The body of our spraying drone has two flat plates, one above the other, and between the arm clamps their edges need tying together. Design the piece that does it. We need 2,400 a year, eight to a machine.

The plates' facing surfaces are 44 mm apart. Each plate is 3 mm thick and has a 3.4 mm hole on the piece's axis, which stands square to both. The nearest plate edge is 8 mm from that axis; stay inside it. The arm clamps carry the arms' bending. As an upper bound, let the whole peak lift of 588 N pass through the eight pieces, 74 N each, push or pull. The space is closed but may get damp with spray. The plates must come off for service.

A 3.4 mm hole in each plate asks for an M3 screw from outside, so this is a plain round post, 44 mm long, tapped at both ends. The length is the only size that matters, since it sets the gap between the plates.

I turn it from 7 mm 6061 bar. That leaves 2 mm of metal round the thread and stays well inside the plate's edge. The load is no concern: 74 N on the 31 mm² left round the thread is 2.4 MPa. A 10 mm screw passes 3 mm of plate and enters 7 mm, so the thread is 8 mm deep, with the core hole 1 mm deeper for the tap. The middle stays solid. Both ends have a 0.4 mm chamfer, so that no burr holds the plate off its seat. Anodising keeps off the damp.

CAD program (CadQuery, mm):

```python
"""Post."""

import cadquery as cq

PITCH = {3: 0.5, 4: 0.7, 5: 0.8, 6: 1.0}
PLATE_GAP = 44
POST_D = 7


def tapped_hole(part, face, d, depth):
    """A blind thread, and its core hole two pitches deeper."""
    part = part.faces(face).workplane(origin=(0, 0, 0)).hole(d, depth)
    return part.faces(face).workplane(origin=(0, 0, 0)).hole(d - PITCH[d], depth + 2 * PITCH[d])


POST_THREAD_L = 8

post = cq.Workplane("XY").circle(POST_D / 2).extrude(PLATE_GAP).faces("<Z or >Z").edges().chamfer(0.4)
for end in ("<Z", ">Z"):
    post = tapped_hole(post, end, 3, POST_THREAD_L)

result = post
```
